To hold a cable's 2 mm strength member against a pull of 1,000 N, this small part is squeezed on to an upright metal strip by one M4 screw with a 9 mm washer. The strip is 12 mm wide and 2.28 mm thick; from the screw's axis it runs 5.5 mm up to its end and 6 mm down to where it widens, and the member runs along it beside the screw. The part must not turn as the screw is tightened, must keep the member from slipping out sideways, and belongs to an earth path in damp air; 120,000 are made a year.

A flat washer would turn with the screw and push the member out. So the plate is a shallow channel: two flanges straddle the strip and do both jobs.

It is stamped from 1.21 mm stainless 304, which conducts without plating and bends to a radius of one thickness. Inside, the flanges are 14.6 mm apart, 1.3 mm clear of the strip on each side. They reach 4.3 mm beyond the plate's inner face. The member lies to one side of the screw, so the plate tips, by up to 13°, until its far side rests on the strip. The flange beside the member then still covers at least 1.2 mm of the strip's edge, and the gap there, at most 1.9 mm, stays too narrow for the 2 mm member.

At 10.5 mm high, the plate fits between the strip's end and its wider part, and gives the member nearly the longest grip there is room for. The hole is 4.5 mm, and the flanges' corners are rounded to 1.5 mm for the installer's fingers.

Whether friction alone holds 1,000 N on a smooth member has to be shown by a pull test.

The model, in CadQuery:

```python
"""Clamp plate. Squeezes a cable's strength member against the strip; its flanges keep the member in.

Drawn lying flat: origin on the screw's axis, on the face toward the member; y runs up the strip, z toward the screw's head.
"""

import cadquery as cq

CLAMP_T = 1.21
CLAMP_W, CLAMP_H, CLAMP_DEPTH, CLAMP_HOLE, CLAMP_CORNER = 17, 10.5, 5.5, 4.5, 1.5


def arch(width, y0, y1, r):
    """A rectangle with two round corners at y1, extruded to the plate's height."""
    return (
        cq.Workplane("XZ")
        .center(0, (y0 + y1) / 2)
        .rect(width, y1 - y0)
        .extrude(CLAMP_H / 2, both=True)
        .edges("|Y and >Z")
        .fillet(r)
    )


t = CLAMP_T
plate = (
    arch(CLAMP_W, t - CLAMP_DEPTH, t, 2 * t)
    .cut(arch(CLAMP_W - 2 * t, t - CLAMP_DEPTH, 0, t))
    .edges("|X and <Z")
    .fillet(CLAMP_CORNER)
    .faces(">Z")
    .workplane(origin=(0, 0, 0))
    .hole(CLAMP_HOLE)
)

result = plate
```
